A robot's hanging skirt is centred by four sprung levers, which also work its touch switches. Datum: the lever's pivot, y along the lever, x outward, mm.

- Pivot: an upright shoulder screw, 8 in diameter with a shoulder 16 long, and a 1.6 nylon washer beneath the lever.
- At y -160 an M6 stop screw with a ball end points outward and meets the skirt. The ball is 12 in diameter, and its middle is set 14.7 outward of the centreline.
- At y 64 an M6 screw points inward and presses a switch roller. Both screws need 3 of adjustment either way.
- At y 80 the post of a tension spring, M5, stands on top. It pulls 50 N at rest and 77 N at the end of the swing.
- Two 5 mm stop pins meet the tail at y 80. The one for the rest position stands 9.5 inward of the centreline.
- It swings 15.5° at each touch and must turn freely for years without grease.
- 480 a year.

Everything acts along one line, so the lever is a straight length of 14 mm square bar, 256 long. The stock size fits twice: 14 plus the 1.6 washer leaves 0.4 of play under the 16 mm shoulder, and half of 14 plus half a 5 mm pin makes the 9.5 to the stop.

It is aluminium 6061-T6, sawn, then drilled, countersunk and tapped in a jig. The flats need no machining. The spring's largest moment is 77 N x 80 mm = 6.2 N m. At the bored section that is about 17 MPa.

The pivot bore is 8.1. Bare aluminium would wear on the steel shoulder, so the lever is hard anodised, with its threads plugged.

Both M6 screws are threaded right through the bar, so they can be adjusted and then locked with a nut. With a plain hole the ball screw would miss its 3 mm inward: it would go back only 2.5 before the ball met the rim. So the outer mouth of that hole has a 90° countersink 8 mm across, which lets the screw go back 3.2 and leaves it 13 mm of thread. The ends reach 8 mm past the outer holes.

CAD program (CadQuery, mm):

```python
"""Bumper lever. Its origin lies on the pivot; the long arm carries the nose screw, and the tail the striker screw and the spring's anchor."""

import cadquery as cq

LEVER_BAR = 14
LEVER_ARM = 160
LEVER_TAIL = 80
LEVER_END = 8
LEVER_BORE = 8.1
STRIKER_Y = 64
NOSE_SINK = 8  # across the countersink that lets the nose screw's ball go back

lever = (
    cq.Workplane("XY", origin=(0, (LEVER_TAIL - LEVER_ARM) / 2, 0))
    .box(LEVER_BAR, LEVER_ARM + LEVER_TAIL + 2 * LEVER_END, LEVER_BAR)
    .faces(">Z")
    .workplane(origin=(0, 0, 0))
    .pushPoints([(0, 0)])
    .hole(LEVER_BORE)
    .pushPoints([(0, LEVER_TAIL)])
    .hole(5)
    .faces(">X")
    .workplane(origin=(0, 0, 0))
    .pushPoints([(-LEVER_ARM, 0)])
    .cskHole(6, NOSE_SINK, 90)
    .pushPoints([(STRIKER_Y, 0)])
    .hole(6)
)

result = lever
```
